Guide the right side of a drive tray and fill the space between its steel wall and the drive. In mm: x right and z up from the tray's centre, y back from the face of its front housing; 200,000 a year.

- Drive: right side anywhere from x 32.4 to 32.9; M3 holes, possibly 3 deep, at z −4.1, y 70.2, 108, 121.4, 146.8, 184.6, 198. Countersunk M3 x 5 screws, head 5.5.
- Steel wall: outer face x 37.4, notched at each hole to 4.2 either side and 2.2 further forward; floor top z −7.1. Two hooks, 2 high, point forward with inner faces at x 38.9, tips at y 95.4 and 204.4, z −3.5. The rail slides 2.2 back under them.
- Front housing and steel wall clamp it between y 29.5 and 31, round a 4.8 post at x 31, z 0.
- Spring fingers: two, y 31–43.6 when free, z 0.6 to 5.2 above and below the centre.
- Bay: wall x 40.25, guides 16.5 high.

The drive's side varies by 0.5, so the rail itself has to follow it. Its inner face stands at x 37.9, 0.5 off the steel wall, and the drive screws pull it inward until its bosses bear. PBT-GF30 V0 resists creep under the screw heads; the rail is injection moulded.

Six bosses, 7.6 across, reach to x 32.9 through the wall's notches. Flats on their undersides clear the floor. The screw seats lie 4.8 below the rail's outer face, so a 5 mm screw enters the drive by 2.55, within its 3. Where the bores come too near the floor to leave a wall, they are open below.

Two ledges, 0.85 thick, slide under the hooks. An ear 1.5 thick is clamped at the front, and a window leaves the spring fingers free. The rear end tapers by 0.8 over its last 3 to lead into the bay.

The part in FreeCAD (millimetres):

```python
"""Right rail. The pan is the tray's steel wall and floor, the body its front housing."""

import FreeCAD as App
import Part
from FreeCAD import Vector
from math import radians, tan

WIDTH, HEIGHT, LENGTH = 80, 16, 212
SIDE, TOP = WIDTH / 2, HEIGHT / 2
PLAY = 0.1
EDGE_R = 0.4
DRAFT = 0.6
SHEET = 0.6
CORNER_R = 1
PAN_IN, PAN_Z = 37.3, 7.7
PAN_OUT, FLOOR = PAN_IN + SHEET, SHEET - PAN_Z
WALLS_FROM = 49.5
NOSE_Y = 31.1
LANCE_W, LANCE_L, LANCE_H, HOOK_PLAY, RAIL_SLIDE = 2, 5, 1.6, 0.15, 2.2
LOW_LANCES = [(99.5, -3.5), (208.5, -3.5)]  # y of the root, z
DRIVE_ROOM = 70.2
DRIVE_HOLES = (14, 90.6)
HOLE_UP = 3
DRIVE_SHIFTS = (0, 13.4, 51.2)  # the forward places leave room for an adapter board
SIDE_HOLE = 3.2
HEAD_ROOM = 5.8
GROWTH = 0.4  # room along the pan for the long mouldings' scatter and warming
HOLE_Z = FLOOR + HOLE_UP
HOLE_YS = sorted(LENGTH - hole - shift for hole in DRIVE_HOLES for shift in DRIVE_SHIFTS)
FOIL = 0.1
LEAD_L, LEAD_W = 3, 0.8
RAIL_WINDOW_TO, RAIL_WINDOW_Z, DIVIDER_FROM, DIVIDER_Z = 47, 6, 41, 0.45
GROOVES, GROOVE_PITCH, GROOVE_W, GROOVE_DEPTH = 8, 1.8, 0.6, 0.15
EAR_X, EAR_CHAMFER = 27.3, 1.7
BOSS_D = 7.6
BOSS_SINK = 4.8
SEAT_SLOT = 3.6
BODY_D = 29.5
SCREW_X = 31
POST_D = 4.8


def block(x0, x1, y0, y1, z0, z1):
    """A box between limits."""
    return Part.makeBox(x1 - x0, y1 - y0, z1 - z0, Vector(x0, y0, z0))


def drafted_block(x, y, z, width, height, depth):
    """A block centred on y and z that narrows from x toward the middle of the tray."""
    w, h, inset = width / 2, height / 2, depth * tan(radians(DRAFT))
    wedge = Part.makeWedge(-w, 0, -h, inset - h, inset - w, w, depth, h, h - inset, w - inset)
    wedge.Placement = App.Placement(Vector(x, y, z), App.Rotation(Vector(0, 0, 1), 90))
    return wedge


def polygon_face(points):
    return Part.Face(Part.makePolygon(points + points[:1]))


def lance_tip(root, height=LANCE_H):
    return root - LANCE_L + height * (2 ** 0.5 - 1)


def plain_rail():
    """The rail without its bosses and screw seats."""
    ear_y = NOSE_Y - FOIL
    outline = [(PAN_OUT, BODY_D), (SIDE, BODY_D), (SIDE, LENGTH - LEAD_L), (SIDE - LEAD_W, LENGTH), (PAN_OUT, LENGTH)]
    rail = polygon_face([Vector(x, y, -TOP) for x, y in outline]).extrude(Vector(0, 0, HEIGHT))
    end_edges = [
        e for e in rail.Edges
        if abs(e.CenterOfMass.y - LENGTH) < 1e-4 and abs(abs(e.CenterOfMass.z) - TOP) < 1e-4
    ]
    rail = rail.makeFillet(CORNER_R, end_edges)
    # the ear lies between body and pan, on the body's post
    ear = drafted_block(PAN_OUT, (BODY_D + ear_y) / 2, 0, ear_y - BODY_D, HEIGHT, PAN_OUT - EAR_X)
    rail = rail.fuse(ear).removeSplitter()
    ear_edges = [
        e for e in rail.Edges
        if abs(e.CenterOfMass.x - EAR_X) < 1e-4 and abs(e.CenterOfMass.z) > TOP / 2
    ]
    rail = rail.makeChamfer(EAR_CHAMFER, ear_edges)
    post = Part.makeCylinder(POST_D / 2 + PLAY, ear_y, Vector(SCREW_X, 0, 0), Vector(0, 1, 0))
    rail = rail.cut(post)

    groove_from, groove_to = RAIL_WINDOW_TO + LEAD_L, LENGTH - LEAD_L
    grooves = []
    for i in range(GROOVES):
        z = (i - (GROOVES - 1) / 2) * GROOVE_PITCH
        grooves.append(block(SIDE - GROOVE_DEPTH, SIDE, groove_from, groove_to, z - GROOVE_W / 2, z + GROOVE_W / 2))
    rail = rail.cut(grooves)

    # window for the side fingers
    window = block(PAN_OUT, SIDE, ear_y, RAIL_WINDOW_TO, -RAIL_WINDOW_Z, RAIL_WINDOW_Z)
    divider = block(PAN_OUT, SIDE, DIVIDER_FROM, RAIL_WINDOW_TO, -DIVIDER_Z, DIVIDER_Z)
    rail = rail.cut(window.cut(divider))

    for y, z in LOW_LANCES:  # a ledge slides under each of the pan's hooks
        across = z - LANCE_W / 2 - PLAY, z + LANCE_W / 2 + PLAY
        rail = rail.cut(block(PAN_IN + LANCE_H - HOOK_PLAY, SIDE, lance_tip(y) - 2 * GROWTH, y, *across))
        rail = rail.cut(block(PAN_OUT, SIDE, lance_tip(y) + RAIL_SLIDE - 2 * PLAY, y + RAIL_SLIDE + 4 * PLAY, *across))
    return rail.removeSplitter()


def screw_seats(sink):
    """The countersunk holes for the drive screws, their heads sunk so far."""
    mouth, seat = HEAD_ROOM / 2 + sink * tan(radians(DRAFT)), sink + (HEAD_ROOM - SIDE_HOLE) / 2
    bore = [(0, 0), (0, mouth), (sink, HEAD_ROOM / 2), (seat, SIDE_HOLE / 2), (TOP, SIDE_HOLE / 2), (TOP, 0)]
    # the deep bores are open toward the pan's floor, where no wall is left
    slot_from = FLOOR - PLAY
    seats = []
    for y in HOLE_YS:
        seats.append(
            drafted_block(SIDE, y, (slot_from + HOLE_Z) / 2, SEAT_SLOT, HOLE_Z - slot_from, sink + EDGE_R)
        )
        profile = polygon_face([Vector(SIDE - depth, y, HOLE_Z - r) for depth, r in bore])
        seats.append(profile.revolve(Vector(SIDE, y, HOLE_Z), Vector(1, 0, 0), 360))
    return seats


plain, seats = plain_rail(), screw_seats(BOSS_SINK)  # sunk so far that an M3 x 5 reaches into the drive
boss_l = PAN_IN + PAN_OUT - DRIVE_ROOM
bosses = [  # spacer bosses
    Part.makeCone(
        BOSS_D / 2, BOSS_D / 2 - boss_l * tan(radians(DRAFT)), boss_l, Vector(PAN_OUT, y, HOLE_Z), Vector(-1, 0, 0)
    )
    for y in HOLE_YS
]
flats = polygon_face([  # their flats clear the floor
    Vector(PAN_OUT, LENGTH, FLOOR),
    Vector(EAR_X, LENGTH, FLOOR + 2 * PLAY),
    Vector(EAR_X, LENGTH, -TOP),
    Vector(PAN_OUT, LENGTH, -TOP),
]).extrude(Vector(0, WALLS_FROM - LENGTH, 0))

result = plain.multiFuse(bosses).cut(flats).cut(seats).removeSplitter()
Part.show(result)
```
